- Part: former for one coil of a pickup with fixed poles; 100,000 a year.
- Datum: middle of its underside, x lengthwise, z up.
- Coil: 5,050 turns of 0.063 mm wire under 0.2 mm of tape. Its two ends go out downward.
- Six steel rods, 4.96 to 5.01 mm across and 12.5 mm long, stand at x = ±5, ±15, ±25. They are pushed in from below until flush at z = 10, and must stay there during winding.
- It is clamped down on a magnet, 58 mm long and 3 mm thick, that covers y = 2.5 to 15, and on a spacer, 56 mm long, from y = −7.75 to −2.75. Neither may slide out lengthwise.
- Two 2.2 mm thread-forming screws enter from below at x = ±20, up to z = 5.7.
- A cover presses on the top with up to 100 N.
- Space: x ±34.5, y −9.65 to +9.25.
- Wax bath at 65 °C.

Six rods in a narrow core leave walls of about 1 mm, so a plain press fit over the rods' 0.05 mm spread could split them. Each bore instead has six crush ribs, 0.2 mm wide, in its top 2.5 mm, where the flange backs about half of the wall's height. They are moulded to a circle of 4.85 to 4.93 mm, so every rod is gripped and the ribs yield. Below them a 5.05 mm land, 2.5 mm long, guides the rod. The bore then widens downward as a lead-in.

ABS is injection moulded, with mould pins from both halves and side slides for the channel. The core is 7 mm wide, the flanges 1.2 mm and the whole 67 x 18 x 10 mm. A 4 mm build in the 7.6 mm window gives 52% copper.

Four pegs underneath, 1.5 mm across and high, stand at x = ±30, y = ±3.5. They stop the magnet with 0.25 mm of play at each end, and the spacer with 1.25 mm.

A hole by the core takes the start lead, and a rim notch the finish lead.

The part in CadQuery (millimetres):

```python
"""Slug bobbin."""

from math import cos, radians, sin, tan
import cadquery as cq

POLES, PITCH = 6, 10
SPAN = (POLES - 1) * PITCH
POLE_X = [i * PITCH - SPAN / 2 for i in range(POLES)]
FIX_X = [-2 * PITCH, 2 * PITCH]                 # bobbin screws, between the outer poles
MAGNET_L = 58
SLUG_D = 5
BOBBIN_L, BOBBIN_W, BOBBIN_H = 67, 18, 10
FLANGE, FLANGE_R, CORE_W, ROOT_R, DRAFT = 1.2, 0.4, 7, 0.3, 1
SLUG_BORE, SLUG_LAND = SLUG_D + 0.05, 2.5       # a straight land guides the slug
SLUG_GRIP = SLUG_D - 0.07                       # crush ribs above the land grip it, where the top flange backs the thin wall
CRUSH_RIBS, CRUSH_W, CRUSH_L = 6, 0.2, 2.5
PILOT_D, CORING_D = 1.55, 2.3                   # at the top; the pilot is 1.8 where its screw bites
CORING_X = [-PITCH, 0, PITCH]
LEAD_HOLE, START = 1, (29.5, 0)                 # the start lead is threaded here before winding; at both ends
NOTCH_W, NOTCH_ANGLE = 1.2, -45                 # the finish lead is laid into this notch in the flange's rim after winding; at both ends
PEG_D, PEG_H, PEG_Y, PEG_PLAY = 1.5, 1.5, 3.5, 0.25     # end stops for magnet and spacer, under the slug bobbin
COIL_BUILD = 4
TAPE_T = 0.2
WOUND_R = CORE_W / 2 + COIL_BUILD


def along(xs, y=0):
    return cq.Workplane("XY").pushPoints([(x, y) for x in xs])


def both_ends(x, y):
    return cq.Workplane("XY").pushPoints([(x, y), (-x, -y)])


def winding_channel(length, width):
    """The room between a bobbin's flanges; it opens to both sides, the way that the mould's slides leave."""
    gain = width / 2 * tan(radians(DRAFT))
    low, high = FLANGE, BOBBIN_H - FLANGE
    core = cq.Workplane("XY").slot2D(SPAN + CORE_W, CORE_W).extrude(BOBBIN_H)
    return (
        cq.Workplane("YZ", origin=(-length / 2, 0, 0))
        .polyline([(0, low), (width / 2, low - gain), (width / 2, high + gain),
                   (0, high), (-width / 2, high + gain), (-width / 2, low - gain)])
        .close()
        .extrude(length)
        .cut(core)
        .edges("not |Z")
        .filter(lambda edge: 1 < abs(edge.Center().y) < CORE_W / 2 + 0.1)
        .fillet(ROOT_R)
    )


def cored_holes(xs, d, height):
    """Holes that are d wide at their top and open downward with the mould's draft."""
    return along(xs).circle(d / 2 + height * tan(radians(DRAFT))).extrude(height, taper=DRAFT)


def by_notch(r):
    """The place in a bobbin's plan that lies r from the centre of the winding's end, toward the notch."""
    return SPAN / 2 + r * cos(radians(NOTCH_ANGLE)), r * sin(radians(NOTCH_ANGLE))


def bobbin():
    lead_holes = both_ends(*START).circle(LEAD_HOLE / 2).extrude(BOBBIN_H / 2)
    notches = (
        both_ends(*by_notch(WOUND_R + TAPE_T + NOTCH_W))
        .slot2D(2 * NOTCH_W, NOTCH_W, NOTCH_ANGLE)
        .extrude(BOBBIN_H / 2)
    )
    return (
        cq.Workplane("XY")
        .slot2D(BOBBIN_L, BOBBIN_W)
        .extrude(BOBBIN_H)
        .edges(">Z")
        .fillet(FLANGE_R)
        .cut(winding_channel(BOBBIN_L + 2, BOBBIN_W + 2))
        .cut(cored_holes(FIX_X, PILOT_D, BOBBIN_H))
        .cut(cored_holes(CORING_X, CORING_D, BOBBIN_H))
        .cut(lead_holes)
        .cut(notches)
    )


def slug_hole():
    """The room for one slug: lead-in, land and mouth, less the crush ribs."""
    r = SLUG_BORE / 2
    lead_in = BOBBIN_H - CRUSH_L - SLUG_LAND
    slope = tan(radians(DRAFT))
    bore = (
        cq.Workplane("XZ")
        .polyline([(0, 0), (r + lead_in * slope, 0), (r, lead_in), (r, lead_in + SLUG_LAND),
                   (r + CRUSH_L * slope, BOBBIN_H), (0, BOBBIN_H)])
        .close()
        .revolve(360, (0, 0, 0), (0, 1, 0))
    )
    rib_plane = cq.Workplane("XY", origin=(0, 0, BOBBIN_H - CRUSH_L))
    grip = rib_plane.circle(SLUG_GRIP / 2).extrude(CRUSH_L)
    ribs = (
        rib_plane.polarArray(r, 0, 360, CRUSH_RIBS)
        .rect(2 * CRUSH_W, CRUSH_W)
        .extrude(CRUSH_L)
        .cut(grip)
    )
    return bore.cut(ribs)


body = bobbin()
hole = slug_hole()
for x in POLE_X:
    body = body.cut(hole.translate((x, 0, 0)))

pegs = (
    cq.Workplane("YX")
    .rarray(2 * PEG_Y, MAGNET_L + 2 * PEG_PLAY + PEG_D, 2, 2)
    .circle(PEG_D / 2)
    .extrude(PEG_H, taper=DRAFT)
)

result = body.union(pegs)
```
